The power and serial sockets of our bench-top sampler sit on the edge of a circuit board and face into a well under the base. Something has to close the end of that well round the two sockets, so that fingers and loose cable can't reach the electronics.

Measure from the middle of the board's edge, on its top face, y along the edge and z up. The DC socket's mouth is centred at y -21, z 6.5, for a 5.5 mm plug. The nine-way D-sub is centred at y 2, z 6.25, with M3 jack screws 25 apart. The well's end opening is 62 wide about y 1 and reaches up to z 29.4. The base's floor lies at z -6.1. There is 2 mm between the board's edge and the well's rim at the floor, and more higher up. 800 a year.

This is a flat blanking plate in a 2 mm gap, so I cut it by laser from 1.5 mm aluminium and leave it unbent. That leaves 0.5 mm to the well's rim at the floor and needs no tool.

It is 66 wide, 2 more than the opening on each side, and reaches 2 above it, so nothing can go straight in past its sides or top. Its lower edge stops 0.6 above the floor, so that the sockets and not the moulding decide where it sits.

The D-sub gets a 19 x 11 cut-out with 2 mm corners, and two 3.2 holes at 25 pitch. The connector's own jack screws pass through these and clamp the plate, so it needs no other fastening and goes in together with the board. The DC socket shows through an 8 mm hole, which gives the 5.5 mm plug 1.25 all round.

CAD program (build123d, mm):

```python
"""Socket plate, drawn flat. The origin is the brief's; x here is its y, along the board's edge, y here is its z, up, and the thickness runs out from the board."""

from build123d import *

TUB_Z = 18
WALL = 2.5
BOARD_Z = 25
WELL_X = 45
WELL_Y = -45
WELL_W = 62
WELL_TOP = 56
SHEET_T = 1.5
BOARD_T = 1.6
MAIN_AT = (WELL_X - 72, -46)
JACK_Y = -21
JACK_Z = 6.5
DSUB_Y = 2
DSUB_Z = 6.25
DSUB_PITCH = 25
CUT = Mode.SUBTRACT

low, high = (z - BOARD_Z - BOARD_T for z in (TUB_Z + WALL + 0.6, WELL_TOP + 2))
with BuildPart() as plate:
    with BuildSketch():
        with Locations((WELL_Y - MAIN_AT[1], (low + high) / 2)):
            RectangleRounded(WELL_W + 4, high - low, 1.5)
        with Locations((DSUB_Y, DSUB_Z)):  # DE-9 cut-out, IEC 60807-3
            RectangleRounded(19, 11, 2, mode=CUT)
            with GridLocations(DSUB_PITCH, 0, 2, 1):
                Circle(1.6, mode=CUT)
        with Locations((JACK_Y, JACK_Z)):
            Circle(4, mode=CUT)
    extrude(amount=SHEET_T)

result = plate.part
```
